Each suspension arm of a light vehicle swings on a cross-piece that houses two polyurethane bushes. The bushes are 24.08 mm across and 30 mm long, with flanges 32 mm across and 4 mm thick, and turn on a fixed tube whose end faces are 140 mm apart. The arm must swing freely 10 degrees each way without rattling along that tube. From the middle of the pivot, two steel leg tubes are welded on at 50 mm to each side (25 mm tube) or at 56 mm (18 mm tube), depending on the arm. Hard braking alone puts about 5.2 kN across each bush. The place is wet and gritty, and 240 are needed a year.

Length is the size that matters. Between 140 mm faces, two 4 mm flanges leave 132 mm; the sleeve is 131.8 mm, so the arm has 0.2 mm of end play and neither binds nor knocks.

A 24 mm bore grips the bushes with 0.08 mm of interference. The outside is 32 mm, so each flange is backed right to its edge, and the 4 mm wall gives the leg tubes enough metal to weld to. Braking presses each bush with 5200 / (24 × 30) = 7.2 MPa.

S355 drawn tube already has nearly the right section, so only its bore and ends need cutting. The 18 mm legs reach 56 + 9 = 65 mm from the middle, and the finished sleeve ends at 65.9 mm: welded at that length, it would leave 0.9 mm beside them, too little for a weld bead, which would run onto the end face. The tube is therefore sawn to 137.8 mm, 3 mm over length at each end, which gives the bead 3.9 mm. Facing trims that bead, so these legs are welded through their whole wall there; their designer is asked for a 45 degree bevel across the 3 mm wall on that side. The program shows the sleeve as it is in the finished arm, reamed and faced. Welding the legs pulls the bore out of round. It is therefore reamed after welding, when the arm is finished, and a cutter piloted in it then faces both ends to 131.8 mm. Last, the arm is coated with the bore and both end faces left bare: a coat of 0.08 mm on each face would take 0.16 mm of the 0.2 mm end play.

CAD program (FreeCAD, mm):

```python
"""Pivot sleeve."""

import FreeCAD as App
import Part
from FreeCAD import Vector

BULKHEAD_GAP = 144
FORK_SHIM_T = 2
SLEEVE_D = 32
BUSH_D = 24
BUSH_FLANGE = 4
PIVOT_L = BULKHEAD_GAP - 2 * FORK_SHIM_T
SLEEVE_L = PIVOT_L - 2 * BUSH_FLANGE - 0.2  # finished; sawn 3 longer at each end, and faced after welding

z0 = -SLEEVE_L / 2

outside = Part.makeCylinder(SLEEVE_D / 2, SLEEVE_L, Vector(0, 0, z0))
inside = Part.makeCylinder(BUSH_D / 2, SLEEVE_L, Vector(0, 0, z0))

result = outside.cut(inside)
Part.show(result)
```
